This part joins a walking robot's ankle to the force sensor in its foot. Datum: the centre of the sensor's top face.

- Sensor: hub 48 mm across, six M5 threads on a 34 mm circle, a 12.5 mm nose and, 17 mm behind the centre, a 3 mm pin, both 3 mm high. Its lead enters through the nose.
- Front bracket: it stands 12 mm above the datum, centred 106.5 mm ahead. It has M6 threads 28 mm either side of the middle, and holes for 4 mm pins at 15 mm.
- Heel post: it rests at the same 12 mm level, and its upright face is 113 mm behind. Its two M5 screws come from the rear, 11 mm either side and 6 mm up.
- The foot plate lies 7 mm below, and the ankle rolls just above the 12 mm level. Over the sensor's screws it leaves 10 mm above that level.
- Hard step: 1.7 kN acting 92 mm ahead, or 1.6 kN 112 mm behind, and 94 N m of twist from the front.
- 60 a year.

The neighbours leave a flat bar 12 mm thick, so its width and material must carry the load. Bending is worst at the rear edge of the sensor's hub, where the bar is 60 mm wide: 1.6 kN × 88 mm over 60 × 12² / 6 gives about 98 MPa. At the hub's front edge, 1.7 kN × 68 mm gives 80 MPa, and the twist adds 94 N m / (0.29 × 60 × 12²), or 37.5 MPa of shear: together about 103 MPa. In 7075-T6 that leaves a wide margin for repeated steps. I mill it from plate.

The bar is 90 mm wide under the bracket, 60 at the sensor and 40 at the heel, and the sides change over in large radii.

The bracket's M6 screws come from below. Their heads are sunk 6.5 mm, which keeps the underside flat above the foot plate. The two pins are pressed into through holes. The sensor's pin has a 3.1 mm hole, as it only sets the angle; the nose does the centring. The sensor's M5 screws come from above, and their heads stand 5 mm proud, within the 10 mm that the ankle leaves there. The heel's M5 threads are tapped into the end face, with 3.5 mm of metal above and below.

The model, in FreeCAD:

```python
"""Foot bridge. Lies on the force sensor, and carries the bracket at the toe and the post at the heel. Its rear half tapers toward the heel.
The origin is the ankle's centre, 48 mm behind the datum and 90 mm above it. The toe points to -y, and z is up."""

import math
import FreeCAD as App
import Part
from FreeCAD import Vector

ANKLE_HEIGHT = 115
PRESS = 0.02
CLEARANCE = {5: 5.5, 6: 6.6}
CAP_HEAD = {6: (10, 5)}  # ISO 4762: head, key
PIN = (4, 12)
DRIVE_SCREWS = 6
DOWEL_D = 3
CABLE_HOLE = 12.5
DOWEL_HOLE = DOWEL_D + 0.1  # beside a pilot, a dowel only clocks


class ANKLE:
    length = 147


class FOOT:
    sole, plate, pocket = 4, 14, 8
    sensor_y, sensor_t, inner_pcd = -48, 15, 34
    base_t, base_w, waist = 12, 90, 60
    upright, lid = 15, 5
    screws, pins, grip = (-28, 28), (-15, 15), 5.5


class HEEL:
    """The ankle roll's second pivot."""
    ledge, back, foot, screws = 65, 72.5, 40, (-11, 11)


def circle_of(pcd, count=DRIVE_SCREWS, start=0):
    angles = [math.radians(start + k * 360 / count) for k in range(count)]
    return [(pcd / 2 * math.cos(a), pcd / 2 * math.sin(a)) for a in angles]


def outline(corners):
    """A face through corners (x, y) or (x, y, radius)."""
    points = [Vector(c[0], c[1], 0) for c in corners]
    bends = []
    for i, (x, y, *radius) in enumerate(corners):
        corner = points[i]
        if not radius:
            bends.append([corner])
            continue
        r = radius[0]
        back = (points[i - 1] - corner).normalize()
        ahead = (points[(i + 1) % len(points)] - corner).normalize()
        angle = back.getAngle(ahead) / 2
        reach = r / math.tan(angle)
        middle = corner + (back + ahead).normalize() * (r / math.sin(angle) - r)
        bends.append([corner + back * reach, middle, corner + ahead * reach])
    edges = []
    for i, bend in enumerate(bends):
        edges.append(Part.LineSegment(bends[i - 1][-1], bend[0]).toShape())
        if len(bend) == 3:
            edges.append(Part.Arc(*bend).toShape())
    return Part.Face(Part.Wire(edges))


def both_sides(half):
    """The corners of a symmetric outline from those on its +x side."""
    return [*half, *[(-x, *rest) for x, *rest in reversed(half)]]


def bore(d, z0, z1, y, at):
    """Upright cylinders from z0 to z1, at points around (0, y)."""
    return [Part.makeCylinder(d / 2, z1 - z0, Vector(px, y + py, z0)) for px, py in at]


def tapped(m, engaged, at):
    """Blind threads under the heel's face, for screws that enter by the engaged length."""
    return [Part.makeCylinder(m / 2, engaged + 0.75 * m, Vector(x, HEEL.ledge, z), Vector(0, -1, 0)) for x, z in at]


FOOT_TOP = FOOT.sole + FOOT.plate - ANKLE_HEIGHT
FOOT_DROP = -(FOOT_TOP - FOOT.pocket + FOOT.sensor_t)
FOOT_DECK = FOOT_DROP - FOOT.base_t
UPRIGHT_Y = -ANKLE.length - FOOT.upright / 2
UPRIGHT_SCREWS, UPRIGHT_PINS, HEEL_SCREWS = [(x, 0) for x in FOOT.screws], [(x, 0) for x in FOOT.pins], [(x, FOOT.base_t / 2 - FOOT_DROP) for x in HEEL.screws]
SENSOR_DOWEL = [(0, FOOT.inner_pcd / 2)]

nose = -ANKLE.length - FOOT.upright - FOOT.lid - 3
half = [(FOOT.base_w / 2, nose, 3), (FOOT.base_w / 2, nose + 36, 20), (FOOT.waist / 2, nose + 66, 40), (FOOT.waist / 2, FOOT.sensor_y / 2, 100), (HEEL.foot / 2, HEEL.ledge)]
bridge = outline(both_sides(half)).extrude(Vector(0, 0, FOOT.base_t))
bridge.translate(Vector(0, 0, -FOOT_DROP))

holes = [
    *bore(CLEARANCE[5], -FOOT_DROP, -FOOT_DECK, FOOT.sensor_y, circle_of(FOOT.inner_pcd)),
    *bore(CABLE_HOLE, -FOOT_DROP, -FOOT_DECK, FOOT.sensor_y, [(0, 0)]),
    *bore(DOWEL_HOLE, -FOOT_DROP, -FOOT_DECK, FOOT.sensor_y, SENSOR_DOWEL),
    *bore(CLEARANCE[6], -FOOT_DROP, -FOOT_DECK, UPRIGHT_Y, UPRIGHT_SCREWS),
    *bore(CAP_HEAD[6][0] + 1, -FOOT_DROP, -FOOT_DECK - FOOT.grip, UPRIGHT_Y, UPRIGHT_SCREWS),
    *bore(PIN[0] - PRESS, -FOOT_DROP, -FOOT_DECK, UPRIGHT_Y, UPRIGHT_PINS),
    *tapped(5, 16 - HEEL.back + HEEL.ledge, HEEL_SCREWS),
]
for hole in holes:
    bridge = bridge.cut(hole)

result = bridge
Part.show(result)
```
